Chassis of a hobby servo, clamped between two covers of 29.5 x 11.6 mm. Datum: centre of the lower seam, y along, z up, mm.

- Upper seam z 14.7. The upper cover, 9.6 x 27.5 inside, must be centred before it meets the gear pins, 1.6 from closed.
- Screws: 1.4, at x ±4.4, y ±13.3.
- Motor: 12 can, 10 over flats, boss 4.0, front z 13.1, y 6.775; pinion top z 15.8.
- Gear pins: 1.5 at y 1.40, with wheels 9.2 across at z 14.9 to 15.7 and 9.3 from z 18.85 up; 1.2 at y 7.23, foot z 16.45, with a wheel 9.5 across from z 17.45 up.
- Output, y −4.75: spigot 2.5 in a bush 5 x 2 from z 11.9, 70 N; thrust face z 20.5. Stop pin 1.5 at radius 3.05, full diameter down to z 18.3, stops 90° either side of −y with 122 N.
- Angle sensor: 9 across, top z 11.8, with a terminal tab 5.2 wide that reaches 5.8 from the axis toward −y.
- Control board: 9.6 x 14 x 0.8, notched to a radius of 1.8 round the two screws at −y, centred at y −6.75, lies on the lower cover's lip at z 0.6 and is held down from above.
- Ribbon lead, 3.6 x 1.2, already soldered, leaves at −y, z 3.7.

It must pass a 32 x 12.5 opening. 200,000 a year.

The lower seat of every gear axis sits on one deck, 1.6 mm thick, so the part is a single injection moulding in PA6-GF30. One half of the mould forms the seats of motor boss, 1.5 mm pin and bush, which fixes their distances.

The pocket for the motor's flats is 7.4 mm long at the deck. The four edges where it opens out of the side walls so stand √(4.81² + 3.70²) = 6.07 mm from the motor's axis, and clear the 12 mm can by 0.07 mm; with a pocket of 6.8 mm they would stand at 5.9 mm and cut 0.1 mm into it.

The 1.2 mm pin stands over the motor pinion. A hood bridges the pinion and leaves 0.5 mm of floor under the pin; it is open toward the first wheel.

Round the output, a 9.5 mm drum rises to the thrust face. Its curved slot has round ends that cradle the stop pin: 122 / (1.5 × 2.2) = 37 MPa, which the glass-filled nylon bears.

Lips 2.4 mm high, with 0.01 mm of play and a chamfer, centre the upper cover before the pins enter it. The lead's notch is open to the lower seam, so the soldered ribbon slides up into it; a slide in the mould forms that wall. Walls have 0.5° of draft, and reach 11.86 mm at the lower seam.

The model, in build123d:

```python
"""Middle case. The lower seam lies at z = 2.6 here, so every z is 2.6 more than in the brief."""

import math
from collections import namedtuple
from build123d import *

CASE_L, CASE_W, CORNER_R = 29.5, 11.6, 1.1  # at the upper seam
WALL = 1.0
RIB = 0.8
DRAFT = 0.5
LOWER_SEAM_Z = 2.6
UPPER_SEAM_Z = 17.3
SCREW_X = 4.4
SCREW_Y = 13.3
SCREW_HOLE_D = 1.6
BOSS_R = 1.8
LIP_H = 0.6
NOOK_R = 0.4
FLOOR_R = 0.25
REGISTER_H, REGISTER_PLAY = 2.4, 0.01  # the deck's lips, which centre the top cover before it meets the pins
LEAD_Z, OPENING_W, OPENING_H, RIM_W, RIM_PROUD, RIM_Z = 6.3, 3.8, 1.2, 0.3, 0.2, 5.5
Mesh = namedtuple("Mesh", "module pinion wheel width shift")
MESH_1 = Mesh(0.2, 9, 45, 0.8, 0.45)
MESH_3 = Mesh(0.3, 9, 30, 1.4, 0.45)
MESH_4 = Mesh(0.3, 10, 31, 3.0, 0.45)
TIP_ROOM = 0.16
PRESS, SLIP, UNIT_PLAY = 0.01, 0.02, 0.03  # on diameter: interference, running play, and play inside bought units
LEAD_IN, PIN_LEAD_IN, EASE = 0.3, 0.2, 0.1  # chamfers at fits and at the pins' shallow seats, and a broken edge
OUTPUT_Y = -4.75
MAIN_PIN_Y = OUTPUT_Y + MESH_4.module * (MESH_4.pinion + MESH_4.wheel) / 2
SECOND_PIN_Y = MAIN_PIN_Y + MESH_3.module * (MESH_3.pinion + MESH_3.wheel) / 2 - SLIP
MOTOR_Y = MAIN_PIN_Y + MESH_1.module * (MESH_1.pinion + MESH_1.wheel) / 2 - (SLIP + UNIT_PLAY) / 2
MAIN_PIN_D = 1.5
SECOND_PIN_D = 1.2
SECOND_PIN_Z = 19.05
PIN_BOSS_D, END_PLAY = 2.8, 0.1  # the pins stand tight in the deck and size on size in the cover
GEAR_1_Z, GEAR_2_Z, GEAR_3_Z, OUTPUT_Z = 17.5, 20.05, 21.45, 23.35  # undersides
LOWER_BUSH_D = 5
LOWER_BUSH_L = 2
LOWER_BUSH_PRESS = 0.04
LOWER_BUSH_Z = 14.5
SPIGOT_ROOM_D = 2.8
STOP_ANGLE = 90
STOP_R = 3.05
STOP_PIN_D = 1.5
STOP_SLOT_W = 1.8
WASHER_T = 0.25
DECK_Z, HOOD_ROOM_Z, DRUM_D, DRUM_FLAT_Y = 15.7, 18.55, 9.5, 2.2
GATE_Y, GATE_RIB_W = OUTPUT_Y - 5.8, 1.4  # a rib on the drum carries the gate, clear of the output wheel
MOTOR_D = 12.0
MOTOR_FLATS = 10.0
MOTOR_BOSS_D = 4.0
POCKET_PLAY = 0.1
POT_D = 9.0
POT_TAB_W = 5.2
POT_TAB_Y = 5.8
POT_Z, POT_RING_H, POT_PLAY = LOWER_BUSH_Z - EASE, 2.0, 0.3  # it centres itself on the spigot before it is glued
MOTOR_RIB_X, MOTOR_RIB_Z = 2.2, 8.0
BOARD_T = 0.8
BOARD_Z = LOWER_SEAM_Z + LIP_H
LEDGE_YS = (-10.4, -1.0)
LEDGE_X = 4.2
STACK_PLAY = 0.15
SCREWS = [(sx * SCREW_X, sy * SCREW_Y) for sy in (-1, 1) for sx in (-1, 1)]
LEAN = math.tan(math.radians(DRAFT))
FLARE = (UPPER_SEAM_Z - LOWER_SEAM_Z) * LEAN  # how far the middle case widens down to the lower seam
TOWER_Z = OUTPUT_Z - WASHER_T
TONGUE_Z = LEAD_Z - OPENING_H / 2
ON_BASE = (Align.CENTER, Align.CENTER, Align.MIN)


def wheel_r(mesh):
    return mesh.module * (mesh.wheel / 2 + 1 - mesh.shift)


def drafted(outline, wide_z, narrow_z, angle=DRAFT, edge=0):
    """A prism that has this outline at wide_z and narrows with the mould's draft toward narrow_z; edge rounds its narrow end."""
    way = (0, 0, math.copysign(1, narrow_z - wide_z))
    with BuildPart() as prism:
        extrude(Pos(0, 0, wide_z) * outline, abs(narrow_z - wide_z), dir=way)
        draft(prism.faces().filter_by(lambda face: abs(face.normal_at().Z) < 0.5), Plane((0, 0, wide_z), z_dir=way), angle)
        if edge:
            fillet(prism.faces().sort_by(Axis.Z)[-1 if narrow_z > wide_z else 0].edges(), edge)
    return prism.part


def post(y, d, wide_z, narrow_z, edge=0, x=0):
    """A round post or core pin with draft, d across at wide_z; edge rounds its narrow end."""
    length = abs(narrow_z - wide_z)
    with BuildPart() as pin:
        with Locations(Plane((x, y, wide_z), x_dir=(0, -1, 0), z_dir=(0, 0, narrow_z - wide_z))):
            Cone(d / 2, d / 2 - length * LEAN, length, align=ON_BASE)
        if edge:
            fillet(pin.edges().group_by(Axis.Z)[-1 if narrow_z > wide_z else 0], edge)
    return pin.part


def seat(y, d, mouth_z, floor_z, lead_in=LEAD_IN, x=0):
    """A straight blind seat with a lead-in at its mouth."""
    with BuildPart() as pin:
        with Locations(Plane((x, y, mouth_z), x_dir=(1, 0, 0), z_dir=(0, 0, floor_z - mouth_z))):
            Cylinder(d / 2, abs(floor_z - mouth_z), align=ON_BASE)
            Cone(d / 2 + lead_in, d / 2, lead_in, align=ON_BASE)
    return pin.part


def case_outline(grow=0):
    with BuildSketch() as outline:
        RectangleRounded(CASE_W + 2 * grow, CASE_L + 2 * grow, CORNER_R + grow)
    return outline.sketch


def notched(width, length, screws, boss_r):
    """A rectangle less the screw bosses in its corners, with the nooks beside them rounded."""
    with BuildSketch() as outline:
        Rectangle(width - 2 * NOOK_R, length - 2 * NOOK_R)
        with Locations(*[(x + math.copysign(boss_r, x), y + math.copysign(boss_r, y)) for x, y in screws]):
            RectangleRounded(4 * boss_r + 2 * NOOK_R, 4 * boss_r + 2 * NOOK_R, boss_r + NOOK_R, mode=Mode.SUBTRACT)
        offset(amount=NOOK_R)
    return outline.sketch


def room_outline(grow=0):
    """The inside of the walls."""
    return notched(CASE_W - 2 * (WALL - grow), CASE_L - 2 * (WALL - grow), SCREWS, BOSS_R - grow)


def block(x0, x1, y0, y1, wide_z, narrow_z):
    """A drafted rib."""
    with BuildSketch() as plan:
        with Locations(((x0 + x1) / 2, (y0 + y1) / 2)):
            Rectangle(abs(x1 - x0), abs(y1 - y0))
    return drafted(plan.sketch, wide_z, narrow_z)


def electronics_room():
    """The hollow of the middle case under its deck, with the pockets of motor and potentiometer and the board's ledges"""
    spread, half = (DECK_Z - LOWER_SEAM_Z) * LEAN, CASE_W / 2
    motor_r, ring_z = MOTOR_D / 2 + POCKET_PLAY / 2, POT_Z - POT_RING_H
    flat_y = math.sqrt(MOTOR_D ** 2 - MOTOR_FLATS ** 2) / 2 + 5 * EASE  # 7.4 long at the deck, so that the pocket's edges in the side walls clear the round of the can
    nose_y = MOTOR_Y - math.sqrt(motor_r ** 2 - MOTOR_RIB_X ** 2)
    with BuildPart() as room:
        add(drafted(room_outline(FLARE), LOWER_SEAM_Z, DECK_Z, edge=FLOOR_R))
        flat_x = (MOTOR_FLATS + POCKET_PLAY) / 2 + spread
        add(block(-flat_x, flat_x, MOTOR_Y - flat_y, MOTOR_Y + flat_y, LOWER_SEAM_Z, DECK_Z))
        # the potentiometer's ring, open where its terminal tab keys it, and the boss that it seats on
        add(block(-half, half, OUTPUT_Y - POT_D / 2 - RIB / 2, MOTOR_Y - motor_r - EASE, DECK_Z, ring_z) & post(OUTPUT_Y, POT_D + POT_PLAY + 2 * WALL, DECK_Z, ring_z), mode=Mode.SUBTRACT)
        add(seat(OUTPUT_Y, POT_D + POT_PLAY, ring_z, DECK_Z))
        add(block(-(POT_TAB_W + POT_PLAY) / 2, (POT_TAB_W + POT_PLAY) / 2, OUTPUT_Y - POT_TAB_Y - RIB, OUTPUT_Y, ring_z, DECK_Z))
        add(post(OUTPUT_Y, LOWER_BUSH_D + 2 * WALL, DECK_Z, POT_Z), mode=Mode.SUBTRACT)
        # three ribs round the motor, and the ledges over the board
        add(block(-RIB / 2, RIB / 2, MOTOR_Y + motor_r, CASE_L / 2, DECK_Z, MOTOR_RIB_Z), mode=Mode.SUBTRACT)
        for side in (-1, 1):
            add(block(side * MOTOR_RIB_X, side * half, nose_y - WALL, nose_y, DECK_Z, MOTOR_RIB_Z), mode=Mode.SUBTRACT)
            for y in LEDGE_YS:
                add(block(side * (LEDGE_X - spread), side * half, y - WALL / 2, y + WALL / 2, DECK_Z, BOARD_Z + BOARD_T + STACK_PLAY), mode=Mode.SUBTRACT)
        # one half of the mould forms the seats of motor, main pin and lower bush, which fixes their distances; the motor's boss fits size on size
        add(seat(MOTOR_Y, MOTOR_BOSS_D, DECK_Z, HOOD_ROOM_Z))
        with Locations((0, MAIN_PIN_Y, DECK_Z)):
            Cylinder((MAIN_PIN_D - PRESS) / 2, GEAR_1_Z - END_PLAY - PIN_LEAD_IN - DECK_Z, align=ON_BASE)
        add(seat(OUTPUT_Y, LOWER_BUSH_D - LOWER_BUSH_PRESS, POT_Z, LOWER_BUSH_Z + LOWER_BUSH_L))
    return room.part


def screw_holes(low_z, high_z):
    """Clearance holes, each from two core pins that meet half way."""
    middle = (low_z + high_z) / 2
    return [post(y, SCREW_HOLE_D + 2 * (middle - low_z) * LEAN, end, middle, x=x) for x, y in SCREWS for end in (low_z, high_z)]


def wheel_rooms():
    """What the drum leaves free round the third wheel, and the hood round the first"""
    return [post(MAIN_PIN_Y, 2 * (wheel_r(MESH_3) + TIP_ROOM) + 2 * (TOWER_Z - GEAR_3_Z) * LEAN, TOWER_Z, UPPER_SEAM_Z),
            post(MAIN_PIN_Y, 2 * (wheel_r(MESH_1) + TIP_ROOM) + 2 * (GEAR_2_Z - GEAR_1_Z) * LEAN, GEAR_2_Z, UPPER_SEAM_Z)]


def stop_slot():
    """The stop pin's way; its round ends cradle the pin."""
    swing = STOP_ANGLE - math.degrees((STOP_SLOT_W - STOP_PIN_D) / 2 / STOP_R)
    with BuildSketch() as slot:
        SlotArc(Edge.make_circle(STOP_R, Plane((0, OUTPUT_Y, 0)), 270 - swing, 270 + swing), STOP_SLOT_W)
    return slot.sketch


def deck_features():
    """What stands on the deck: lips, the hood with the second pin's seat, and the drum that takes the output's thrust and stops it"""
    hood_z = GEAR_2_Z - END_PLAY
    third_wheel, first_wheel = wheel_rooms()
    with BuildPart() as drum:
        add(post(OUTPUT_Y, DRUM_D, UPPER_SEAM_Z, TOWER_Z))
        add(block(-CASE_W, CASE_W, -CASE_L, OUTPUT_Y + DRUM_FLAT_Y, UPPER_SEAM_Z, TOWER_Z), mode=Mode.INTERSECT)
        add(block(-GATE_RIB_W / 2, GATE_RIB_W / 2, GATE_Y - GATE_RIB_W / 2, OUTPUT_Y - STOP_R, UPPER_SEAM_Z, TOWER_Z))
        add(drafted(stop_slot(), TOWER_Z, UPPER_SEAM_Z), mode=Mode.SUBTRACT)
        add(third_wheel, mode=Mode.SUBTRACT)
        add(block(-SPIGOT_ROOM_D / 2 + EASE, SPIGOT_ROOM_D / 2 - EASE, OUTPUT_Y, MAIN_PIN_Y, TOWER_Z, UPPER_SEAM_Z), mode=Mode.SUBTRACT)
    with BuildPart() as lips:
        add(drafted(room_outline(-REGISTER_PLAY), UPPER_SEAM_Z, UPPER_SEAM_Z + REGISTER_H))
        chamfer(lips.edges().group_by(Axis.Z)[-1], LEAD_IN)
        add(drafted(room_outline(-RIB - EASE), UPPER_SEAM_Z + REGISTER_H, UPPER_SEAM_Z), mode=Mode.SUBTRACT)
        add(block(-CASE_W, CASE_W, OUTPUT_Y - STOP_R - RIB, SECOND_PIN_Y + WALL, UPPER_SEAM_Z + REGISTER_H, UPPER_SEAM_Z), mode=Mode.SUBTRACT)
    with BuildPart() as features:
        add(post(MOTOR_Y, MOTOR_BOSS_D + 2 * WALL, UPPER_SEAM_Z, hood_z))
        add(first_wheel, mode=Mode.SUBTRACT)
        add([drum.part, lips.part])
        add(post(MAIN_PIN_Y, PIN_BOSS_D, UPPER_SEAM_Z, GEAR_1_Z - END_PLAY))
    return features.part


def lead_opening():
    """A notch that is open to the lower seam, so that the lead slides up it with the board; the bottom cover's tongue shuts it below the rim"""
    with BuildPart() as opening:
        with BuildSketch(Plane.XZ.offset(CASE_L / 2 + WALL)) as notch:
            with Locations((0, LOWER_SEAM_Z)):
                Rectangle(OPENING_W, TONGUE_Z + OPENING_H - LOWER_SEAM_Z, align=(Align.CENTER, Align.MIN))
                Trapezoid(OPENING_W + 2 * LEAD_IN, LEAD_IN, 45, align=(Align.CENTER, Align.MIN))
            fillet(notch.vertices().group_by(Axis.Y)[-1], 2 * EASE)
        extrude(amount=-2 * WALL - FLARE)
    return opening.part


with BuildPart() as case:
    add(drafted(case_outline(FLARE), LOWER_SEAM_Z, UPPER_SEAM_Z))
    add(deck_features())
    with BuildSketch(Plane.XZ.offset(CASE_L / 2)):
        with Locations((0, RIM_Z)):
            RectangleRounded(OPENING_W + 2 * RIM_W, TONGUE_Z + OPENING_H + RIM_W - RIM_Z, EASE, align=(Align.CENTER, Align.MIN))
    extrude(amount=FLARE + RIM_PROUD)
    add(electronics_room(), mode=Mode.SUBTRACT)
    add(screw_holes(LOWER_SEAM_Z, UPPER_SEAM_Z), mode=Mode.SUBTRACT)
    add(lead_opening(), mode=Mode.SUBTRACT)
    add(post(OUTPUT_Y, SPIGOT_ROOM_D, TOWER_Z, LOWER_BUSH_Z + LOWER_BUSH_L), mode=Mode.SUBTRACT)
    add(seat(MAIN_PIN_Y, MAIN_PIN_D - PRESS, GEAR_1_Z - END_PLAY, DECK_Z, PIN_LEAD_IN), mode=Mode.SUBTRACT)
    add(seat(SECOND_PIN_Y, SECOND_PIN_D - PRESS, GEAR_2_Z - END_PLAY, SECOND_PIN_Z, EASE), mode=Mode.SUBTRACT)

result = case.part
```
